- The driven finger of a two-finger robot gripper. It also turns its partner.
- Datum: its pivot, on the servo's axis.
- Servo horn: a 20 mm disc with M3 threads on a 7 mm radius, every 90 degrees. A screw head in its centre must stay reachable.
- The partner's pivot lies 24 mm to the side. Both fingers turn equally in opposite senses, from shut to 45 degrees each.
- When shut, the tips meet in the plane 12 mm from the pivot. A glued rubber pad takes 2.7 mm of that.
- At 45 degrees the tips stand at least 110 mm apart.
- Servo torque: 0.9 N m at stall. Load held: 150 g between both fingers.
- Yearly number: 2,000.

Equal and opposite turning needs a 1 to 1 gear between the pivots, so the finger's root carries it. With 20 teeth to the full circle and module 1.2, the pitch circles meet at 24 mm. Only part of the circle is toothed.

If all 0.9 N m crosses the mesh, a tooth takes 0.9 / 0.012 = 75 N. Over a 6 mm face that is 75 / (6 × 1.2 × 0.32) = 33 MPa, easy for 6061-T6. At 2,000 a year the outline is milled from 6 mm plate, teeth included, with rounded tooth roots for the cutter.

The finger reaches 87.5 mm, which opens the tips to 131 mm. The pad's seat is hollow, so it wraps round things, and ends 9.2 mm toward the partner. With the pad that makes 11.9.

Two 3.2 mm holes take the horn's screws, and an 8 mm hole reaches the one in the centre. A window and a slit lighten the blade. Five keyhole notches open into the slit.

The model, in CadQuery:

```python
"""Left finger."""

import math
import cadquery as cq

BIG_HOLE = 8
BACKLASH = 0.12
FINGER_T = 6
HORN_SCREW_R = 7
HORN_SCREW_ANGLE = 45
HORN_HOLE = 3.2
FINGER_MODULE, FINGER_TEETH, FINGER_TOOTHED, FINGER_ROOT = 1.2, 20, (54, 216), 0.8
FINGER_BACK = [(-7.5, -7.5), (-6, -11.5), (5.5, -17), (57.5, -14), (62.5, -12.5), (87.5, 2.4), (87.5, 9.2), (79, 9.2)]
PAD_SEAT = [(79, 9.2), (52, -0.6), (27, 4)]
FINGER_BAR = [(27, 6.6), (10, 6.6), (7.5, 7.5)]
FINGER_WINDOW = [(-1, -11.9), (5.9, -15.3), (45, -13), (42, -2.8), (25, 2.2), (23, 4.2), (11.5, 3.8), (10, -3.5), (5.5, -9)]
FINGER_SLIT = [(47.6, -12.9), (57.2, -12.3), (61.8, -10.9), (85.8, 3.4), (85.8, 7.2), (60.8, -8.2), (47, -9.2)]
FINGER_KEYS, KEY_D, KEY_NECK = [(49.5, -4.6, 0), (57, -4.2, 6), (64, -2.4, 26), (70.5, 0.9, 30), (76.5, 4.3, 30)], 4, 2.4
FINGER_CORNER = 1.1


def polar(r, degrees):
    return r * math.cos(math.radians(degrees)), r * math.sin(math.radians(degrees))


def gear_outline(module, teeth, first=0, round_root=0.8):
    """Involute teeth of 20 degrees, one of them at the angle first."""
    pitch_r, step = module * teeth / 2, 360 / teeth
    base_r, root_r = pitch_r * math.cos(math.radians(20)), pitch_r - 1.25 * module
    tip_r = pitch_r + module
    involute = lambda r: math.tan(math.acos(base_r / r)) - math.acos(base_r / r)
    thick = module * math.pi / 2 - BACKLASH
    half = lambda r: math.degrees(thick / (2 * pitch_r) + involute(pitch_r) - involute(max(r, base_r)))
    low_r = max(base_r, root_r + round_root)
    mid_r = (low_r + tip_r) / 2
    outline = cq.Workplane("XY").moveTo(*polar(low_r, first - half(low_r)))
    for at in (first + k * step for k in range(teeth)):
        outline = (
            outline
            .threePointArc(polar(mid_r, at - half(mid_r)), polar(tip_r, at - half(tip_r)))
            .lineTo(*polar(tip_r, at + half(tip_r)))
            .threePointArc(polar(mid_r, at + half(mid_r)), polar(low_r, at + half(low_r)))
            .threePointArc(polar(root_r + 0.1, at + step / 2), polar(low_r, at + step - half(low_r)))
        )
    return outline.close()


first_tooth = 90

root_r = FINGER_MODULE * (FINGER_TEETH / 2 - 1.25) + 0.1
sector = (
    cq.Workplane("XY")
    .polyline([(0, 0), *(polar(3 * root_r, a) for a in range(FINGER_TOOTHED[0], FINGER_TOOTHED[1] + 1, 27))])
    .close()
    .extrude(FINGER_T)
)
hub = cq.Workplane("XY").circle(root_r - 0.05).extrude(FINGER_T)
finger = (
    cq.Workplane("XY")
    .polyline([PAD_SEAT[-1], *FINGER_BAR, *FINGER_BACK])
    .threePointArc(PAD_SEAT[1], PAD_SEAT[2])
    .close()
    .extrude(FINGER_T)
)
part = (
    gear_outline(FINGER_MODULE, FINGER_TEETH, first=first_tooth, round_root=FINGER_ROOT)
    .extrude(FINGER_T)
    .intersect(sector)
    .union(hub)
    .union(finger)
)

for points in (FINGER_WINDOW, FINGER_SLIT):
    part = part.cut(
        cq.Workplane("XY").polyline(points).close().extrude(FINGER_T).edges("|Z").fillet(FINGER_CORNER)
    )

for x, y, slant in FINGER_KEYS:
    neck = 5.4 if slant < 10 else 4.2
    key = (
        cq.Workplane("XY")
        .circle(KEY_D / 2)
        .extrude(FINGER_T)
        .moveTo(0, -neck / 2)
        .rect(KEY_NECK, neck)
        .extrude(FINGER_T)
        .rotate((0, 0, 0), (0, 0, 1), slant)
        .translate((x, y, 0))
    )
    part = part.cut(key)

horn_screws = (
    cq.Workplane("XY")
    .polarArray(HORN_SCREW_R, HORN_SCREW_ANGLE, 360, 2)
    .circle(HORN_HOLE / 2)
    .extrude(FINGER_T)
)
part = part.cut(cq.Workplane("XY").circle(BIG_HOLE / 2).extrude(FINGER_T)).cut(horn_screws)

result = part
```
